A press arm swings on a 15.94 mm shaft between two fixed column plates, and something must keep it in the middle. On each side there is 15.5 mm between the plate's inner face and the 24 mm flange of the arm's bush. The arm may float sideways by 1.5 mm in all, but must never bind through its 20° swing. The part sees only light side force, in a dry room. Two go into each machine, which makes 800 a year.

With only light side force to carry, a plain ring round the shaft is enough. I saw it from mild steel tube, S235, 22 mm outside with a 2.5 mm wall, then tumble off the burrs and powder-coat it.

The length is 14.9 mm in a room of 15.5 mm. That leaves 0.6 mm of play on each side, so the arm floats 1.2 mm in all and cannot be pinched by a plate that is welded slightly out of place. The 17 mm bore clears the shaft by about 0.5 mm all round, so the tube needs no boring and does not rub as a bearing. At 22 mm outside, the end face stays within the bush's 24 mm flange and bears on it squarely.

The part in CadQuery (millimetres):

```python
"""Arm spacer."""

import cadquery as cq

BUSH_T = 1
LEVER_T = 6
GAP = 1.5
SPACER_D = 22
SPACER_WALL = 2.5
END_PLAY = 0.6
FRAME_Y = 86
PLATE_T = 8
INNER_Y = FRAME_Y - PLATE_T
LEVER_Y = INNER_Y - GAP - LEVER_T / 2
LINK_Y = LEVER_Y - GAP - LEVER_T
ARM_Y = LINK_Y - LEVER_T / 2 - GAP
ARM_SPACER = INNER_Y - ARM_Y - BUSH_T - END_PLAY
length = ARM_SPACER
outer = SPACER_D
inner = SPACER_D - 2 * SPACER_WALL

result = cq.Workplane("XY").circle(outer / 2).circle(inner / 2).extrude(length)
```
